A worm drive swings a robot's thumb; this part holds it. In mm from the thumb's axis at the worm's height: x along the worm, y to the hand's back, z up.
- Wheel: 20.2 across, 4.2 wide, on the thumb's axis. Worm axis at y 13.5.
- Thumb shaft: bush, 5 outside, its flange on z -2.8; 2 mm stop pin at x -5.4.
- Worm: enters from x -10.3 with a 10 × 4 thrust bearing; an 8 × 3.5 one and a 5 mm bush at the far end, bush flange on x 8.
- Motor flange, 14 square with a 12 mm spigot, at x -10.3; two M1.6 screws at (y,z) (8.1,-5.4) (18.9,5.4).
- Chassis at y 23, x -10.3 to 3.5: M2 from behind at (x,z) (-3.4,-4.2) (-3.4,5).
- Palm cover: M1.6 from the front at (-22.2,-3,-3.4).
- Cable tie near (-9,12.5,9).
- 91 N along the worm at most.
- 200 a year.

Worm and wheel mesh well only if their axes keep 13.5 mm apart, so the worm's bearings and the bush under the wheel sit in one body. With 91 N at most, 6061 is strong enough, and it mills and anodises well.

The worm's bore steps down from the motor's side: 12.03, 10.2, 8.05 and 4.98 mm. One drilling direction makes all four, so spigot, bearings and bush are in line, and the worm goes in from that end.

The wheel drops into a 21 mm pocket that is open above. The pocket's floor is mostly 2.7 mm thick and holds the thumb's bush and the stop pin. A flat pad at the back meets the chassis and has two M2 threads.

From the floor an arm, 4 mm thick, reaches out to the palm cover's screw. A 3 mm ear on top has a hole for the cable tie.

The model, in CadQuery:

```python
"""Worm housing, in the hand's frame: the brief's datum lies at (17.5, -13, 49.5) here, and the axes point the same way."""

from itertools import pairwise
import cadquery as cq

X, Y, Z = cq.Vector(1, 0, 0), cq.Vector(0, 1, 0), cq.Vector(0, 0, 1)
PITCH = {1.6: 0.35, 2: 0.4, 3: 0.5, 8: 0.5}
LEAD_IN = 0.3  # on bores and seats
KNUCKLE_Y = 3
PIN_SEAT = 2
BASE_W = 14
BASE_FRONT = -7
BASE_BACK = 7
SEAT_D = 12
SEAT_PLAY = 0.03
FLANGE_SCREWS = [(5.4, -5.4), (-5.4, 5.4)]
FLANGE_THREAD = 4.1
SUNK_THREAD = 4.1
THUMB_AXIS = (17.5, -13)
MODULE = 0.6
TEETH = 31
WORM_D = 8.4
WORM_L = 7.6
WORM_Z = 49.5
CENTRES = (MODULE * TEETH + WORM_D) / 2
WORM_Y = THUMB_AXIS[1] + CENTRES
WHEEL_D = 20.2
WORM_FACE = -10.3
WORM_SEAT = 8
WORM_END = 10.5
BUSH_SEAT = 4.98
WORM_BORES = [(SEAT_D + SEAT_PLAY, WORM_FACE + 2), (10.2, WORM_L / 2 + 0.4), (8.05, WORM_SEAT), (BUSH_SEAT, WORM_END)]  # diameter and end
STOP_R = 5.4
BELLY_Z, HOUSING_Z, FLOOR_Z, HOUSING_TOP = 43.5, 44, 46.7, 56.5
TIE_EAR, TIE_EAR_T = (-0.5, 58.4), 3  # y and z of the hole for the thumb lead's cable tie
PLATE_Y = 9.5
SEAT_Y = KNUCKLE_Y + BASE_BACK
BRIDGE_Z = 74.4
HOUSING_SEAT = (THUMB_AXIS[0] + WORM_FACE, 21)
HOUSING_SCREWS = [(14.1, 45.3), (14.1, 54.5)]
PALM_SCREWS = [(-34.8, -11, BRIDGE_Z), (-4.7, -16, 46.1)]


def rounded(corners, z, height):
    """A prism on a polygon of corners (x, y) or (x, y, radius)."""
    body = cq.Workplane("XY", origin=(0, 0, z)).polyline([c[:2] for c in corners]).close().extrude(height)
    for u, v, r in (c for c in corners if len(c) > 2):
        body = body.edges(cq.selectors.NearestToPointSelector((u, v, z + height / 2))).fillet(r)
    return body


def block(x0, x1, y0, y1, z0, z1):
    return cq.Workplane("XY").box(x1 - x0, y1 - y0, z1 - z0, centered=False).translate((x0, y0, z0))


def hole(part, d, at, way, depth):
    return part.cut(cq.Workplane(cq.Plane(origin=at, normal=way)).circle(d / 2).extrude(depth))


def lead_in(part, d, at, way):
    return part.cut(cq.Workplane(obj=cq.Solid.makeCone(d / 2 + LEAD_IN, d / 2, LEAD_IN, cq.Vector(*at), way)))


def seat_hole(part, d, at, way, depth):
    return lead_in(hole(part, d, at, way, depth), d, at, way)


def tapped(part, d, at, way, depth):
    """A blind thread, drilled three pitches deeper."""
    part = hole(part, d, at, way, depth)
    return hole(part, d - PITCH[d], at, way, depth + 3 * PITCH[d])


STOP_PIN = (THUMB_AXIS[0] - STOP_R, THUMB_AXIS[1])

(x, y), (lug_x, lug_y, _), (face, side), (ear_y, ear_z) = THUMB_AXIS, PALM_SCREWS[1], HOUSING_SEAT, TIE_EAR
end, near = x + WORM_END, WORM_Y + BASE_FRONT
barrel = [(face, near), (end - 3, near), (end, WORM_Y - 4), (end, WORM_Y + 4.3), (side, PLATE_Y - 1.5, 2.2), (side, SEAT_Y), (face, SEAT_Y)]
floor = [(lug_x - 2.3, lug_y), (x - 6, lug_y, 2), (x - 2, y - 4.9, 4), (x + 4.9, y - 4.9, 4.9), (x + 4.9, near, 2.2), (end - 3, near), (end - 3, WORM_Y), (face, WORM_Y), (face, -10.8, 2.2), (lug_x - 2.3, -10.8)]

housing = (
    rounded(barrel, HOUSING_Z, HOUSING_TOP - HOUSING_Z)
    .union(rounded(floor, HOUSING_Z, 4))
    .union(block(face, side, near, SEAT_Y, BELLY_Z, HOUSING_Z))
    .union(block(side, x + 4.9, near, WORM_Y + 4.3, BELLY_Z, HOUSING_Z))
    .union(block(face, face + 5.5, near, SEAT_Y, WORM_Z - BASE_W / 2, HOUSING_Z))
    .union(block(face, face + TIE_EAR_T, ear_y - 3.2, ear_y + 3.2, HOUSING_TOP, ear_z + 3))
    # Steps clear the thumb's rubber boot and the hand's outer shell below, and the lead of a finger's motor above
    .cut(block(face, end, y - 6, y - 2, HOUSING_Z, HOUSING_Z + 0.7))
    .cut(block(end - 3, end, y, SEAT_Y, HOUSING_Z, HOUSING_Z + 0.7))
    .cut(block(end - 1.7, end, y, SEAT_Y, HOUSING_Z, HOUSING_Z + 2))
    .cut(block(x + 4.9, end, y, SEAT_Y, HOUSING_TOP - 1.4, HOUSING_TOP))
)
housing = hole(housing, WHEEL_D + 0.8, (x, y, FLOOR_Z), Z, 20)
housing = seat_hole(housing, BUSH_SEAT, (x, y, FLOOR_Z), -Z, 5)
housing = seat_hole(housing, PIN_SEAT, (*STOP_PIN, FLOOR_Z), -Z, 5)
for (_, start), (d, stop) in pairwise([(0, WORM_FACE), *WORM_BORES]):
    housing = seat_hole(housing, d, (x + start, WORM_Y, WORM_Z), X, stop - start)
for u, v in FLANGE_SCREWS:
    housing = tapped(housing, 1.6, (face, WORM_Y + v, WORM_Z - u), X, FLANGE_THREAD)
for at_x, at_z in HOUSING_SCREWS:
    housing = tapped(housing, 2, (at_x, SEAT_Y, at_z), -Y, SUNK_THREAD)
housing = hole(housing, 1.6, PALM_SCREWS[1], Y, 6)
housing = seat_hole(housing, 3, (face, *TIE_EAR), X, TIE_EAR_T)

result = housing
```
